A spray nozzle hangs below each of a drone's four rotors, on a hollow rod that also guides its hose. Measure down from the rod's top end.

- Holder: 13.1 mm bore, covers the top 26 mm. The rod is glued in, and a 2 mm spring pin, 8 mm long, goes through the inboard wall at 8 mm.
- Hose: 6 mm, soft. It comes from a fitting 33 mm inboard and 25 mm down, sloping about 40 degrees downwards, and must reach the nozzle inside the rod without a kink.
- Nozzle: 12 mm socket, 10 mm deep, whose seat is to lie at 155 mm. One M3 screw at 149 mm, inboard side, holds it and sets its direction.

Crop may push the nozzle's tip, at 210 mm, with 20 N. Chemicals and daily washing. Yearly quantity 2,000.

The hose needs a way through, so I start from 6061 tube, 13 mm outside and 8 mm inside. That leaves 1 mm round the hose. The tube is sawn to 155 mm, turned at the foot, slotted, drilled and then anodised, since the chemicals would pit bare 6061.

At the foot it is turned to 11.9 mm over 10.5 mm, so the nozzle slides on without turning and twisting the hose. An M3 thread takes the nozzle's screw.

The hose enters through a slot on the inboard side, 22 mm long and 6.6 mm wide, centred 47 mm down. The length suits the sloping entry. It starts 10 mm below the holder, so the holder's mouth stays whole. It leaves the soft hose only 0.3 mm on each side, and sharp edges would chafe it, so they are rounded to 0.5 mm, inside and out, before anodising.

The slot is the weak section. There 20 N x 174 mm = 3.5 N m acts, and the slot takes about half of the tube's 185 mm³ modulus, which gives roughly 40 MPa. That is low for this alloy. A hole through the inboard wall at 8 mm takes the pin.

Wash water enters by the slot and the nozzle shuts the foot, so without a drain about 2 ml would stay round the hose, with the chemicals in it. A 3 mm hole through the outboard wall at 142 mm, just above the nozzle, lets out all but the last drops. It is deburred inside, where the hose passes.

The part in build123d (millimetres):

```python
"""Drop rod. The hose enters by the slot and is drawn out at the foot, where it is pushed home in the nozzle; the nozzle then slides on without turning.
The rod's top end lies at z = -56, with z up; inboard is -x."""

import math
from build123d import *

def sin(angle):
    return math.sin(math.radians(angle))


def cos(angle):
    return math.cos(math.radians(angle))


def polar(radius, angle, across=0):
    return radius * cos(angle) - across * sin(angle), radius * sin(angle) + across * cos(angle)


DRILL_POINT = 0.3  # of the diameter
LEAD_IN = 0.7
CLOCK_D = 2
CLOCK_L = 8
ROD_D, ROD_BORE, ROD_TOP, ROD_FOOT, NOZZLE_SOCKET, NOZZLE_GRIP = 13, 8, -56, -211, 12, 10  # the nozzle body takes a 12 mm tube
HOLDER_D = 17
ROD_OUT = [(NOZZLE_SOCKET - 1.4, ROD_FOOT), (NOZZLE_SOCKET - 0.1, ROD_FOOT + LEAD_IN), (NOZZLE_SOCKET - 0.1, ROD_FOOT + NOZZLE_GRIP + 0.5), (ROD_D, ROD_FOOT + NOZZLE_GRIP + 1), (ROD_D, ROD_TOP)]
INLET_Z = -103
INLET_L = 22
INLET_W = 6.6
INLET_DEPTH = 5
INLET_EDGE = 0.5  # the radius on the slot's edges, which spares the hose
NOZZLE_PAD = 9
NOZZLE_SCREW_Z = ROD_FOOT + 6
DRAIN_D = 3
DRAIN_Z = ROD_FOOT + NOZZLE_GRIP + 3  # just above the nozzle


def half_section(outside, inside=None):
    """The half section of a round piece about z, from rows of (diameter, height)."""
    inside = inside or [(0, outside[0][1]), (0, outside[-1][1])]
    with BuildSketch(Plane.XZ) as section:
        Polygon(*[(d / 2, z) for d, z in [*outside, *reversed(inside)]], align=None)
    return section.sketch


def blind_hole(d, depth, thread=0, thread_depth=0):
    """What a drill, and a tap after it, take out below z = 0."""
    mouth = [(thread, -thread_depth), (thread, 0)] if thread else []
    with BuildPart() as hole:
        revolve(half_section([(0.01, -depth - DRILL_POINT * d), (d, -depth), (d, -thread_depth), *mouth]), Axis.Z)
    return hole.part


def facing(angle, radius, z):
    """A place on a round piece's side, with its z pointing out."""
    return Plane((*polar(radius, angle), z), z_dir=(*polar(1, angle), 0)).location


def clock_hole():
    """What the drill takes out for a spring pin."""
    return Pos(0, 0, 1) * blind_hole(CLOCK_D, CLOCK_L + 1.5)


ROD_PIN, NOZZLE_SCREW = facing(180, HOLDER_D / 2, ROD_TOP - 8), facing(180, NOZZLE_PAD, NOZZLE_SCREW_Z)

with BuildPart() as rod:
    revolve(half_section(ROD_OUT, [(ROD_BORE, ROD_FOOT), (ROD_BORE, ROD_TOP)]), Axis.Z)
    with BuildSketch(Plane.YZ.offset(-ROD_D / 2)):
        with Locations((0, INLET_Z)):
            SlotOverall(INLET_L, INLET_W, rotation=90)
    extrude(amount=INLET_DEPTH, mode=Mode.SUBTRACT)
    # The slot's rims, outside and in the bore, without the short lines across the wall
    fillet([e for e in rod.edges().filter_by(Axis.X, reverse=True) if abs(e.center().Z - INLET_Z) < INLET_L / 2 + INLET_EDGE], INLET_EDGE)
    with Locations(ROD_PIN):
        add(clock_hole(), mode=Mode.SUBTRACT)
    with Locations(NOZZLE_SCREW):
        Hole(1.5, NOZZLE_PAD)
    with Locations(facing(0, ROD_D, DRAIN_Z)):
        Hole(DRAIN_D / 2, ROD_D)  # through the outboard wall only

result = rod.part
```
